Please design the closed rear side of a baby crib. Heights are from the floor. It stands on a 16 mm thick rail whose top is at 355 mm, and fits between two end panels 1200 mm apart. Each panel is 16 mm thick and is held to the wall by three 5 x 50 mm wood screws, driven through the panel at 450, 680 and 910 mm on the rail's centre line. The panels' finished tops are at about 983 mm where they meet the wall, and the wall must not stand above them there. A 1 mm trim will be glued along its top edge. The mattress support is at 308 or 510 mm, and the wall's top must stay at least 950 mm high throughout. A child may push outward with 350 N at mid-height. Heated bedroom, wiped clean. 3,000 a year.

I use one 16 mm MDF board, the same thickness as the rail under it, with a wipeable plastic facing. The push sets the stress: 350 N in the middle of 1200 mm gives 105 Nm, and even if only a 200 mm high strip carried it, that is 12 MPa, where MDF breaks at about 30.

The top edge is a shallow wave between about 974 and 991 mm. It comes down to 981 mm at the ends, so that with its trim it stays just under the panels. The wave is all lines and arcs of 1500 and 3500 mm radius, which a router cuts from sheet and a trim follows easily. Each end has three 3.5 mm pilots, 35 mm deep and centred in the thickness, so that the screws do not split the edge.

CAD program (FreeCAD, mm):

```python
"""Back wall."""

import math
import FreeCAD as App
import Part
from FreeCAD import Vector

T = 16
CONNECTOR = (5, 50)
PILOTS = {5: 3.5, 4: 2.8, 3.5: 2.5}
RAIL_TOP = 355
CRIB_L = 1200
WALL_END = 981
WALL_EDGE = [(0.2 - CRIB_L / 2, WALL_END), (-440, 997, 1500), (0, 964, 3500), (440, 997, 1500), (CRIB_L / 2 - 0.2, WALL_END)]
WALL_SCREWS_Z = (450, 680, 910)


def rounded_line(edge, y):
    """Draw a line through the points, its inner corners rounded to their radii."""
    points = [Vector(p[0], y, p[1]) for p in edge]
    edges = []
    last = points[0]
    for before, point, after, corner in zip(points, points[1:], points[2:], edge[1:]):
        radius = corner[2]
        back = (before - point).normalize()
        ahead = (after - point).normalize()
        half_angle = back.getAngle(ahead) / 2
        reach = radius / math.tan(half_angle)
        start, end = point + back * reach, point + ahead * reach
        middle = point + (back + ahead).normalize() * (radius / math.sin(half_angle) - radius)
        edges.append(Part.LineSegment(last, start).toShape())
        edges.append(Part.Arc(start, middle, end).toShape())
        last = end
    edges.append(Part.LineSegment(last, points[-1]).toShape())
    return edges


half = CRIB_L / 2
top = rounded_line(WALL_EDGE, -T / 2)
sides = Part.makePolygon([
    Vector(WALL_EDGE[-1][0], -T / 2, WALL_END),
    Vector(half, -T / 2, WALL_END),
    Vector(half, -T / 2, RAIL_TOP),
    Vector(-half, -T / 2, RAIL_TOP),
    Vector(-half, -T / 2, WALL_END),
    Vector(WALL_EDGE[0][0], -T / 2, WALL_END),
])
wall = Part.Face(Part.Wire(top + sides.Edges)).extrude(Vector(0, T, 0))

pilots = [
    Part.makeCylinder(PILOTS[CONNECTOR[0]] / 2, CONNECTOR[1] - T + 1, Vector(side * half, 0, z), Vector(-side, 0, 0))
    for side in (1, -1)
    for z in WALL_SCREWS_Z
]

result = wall.cut(pilots)
Part.show(result)
```
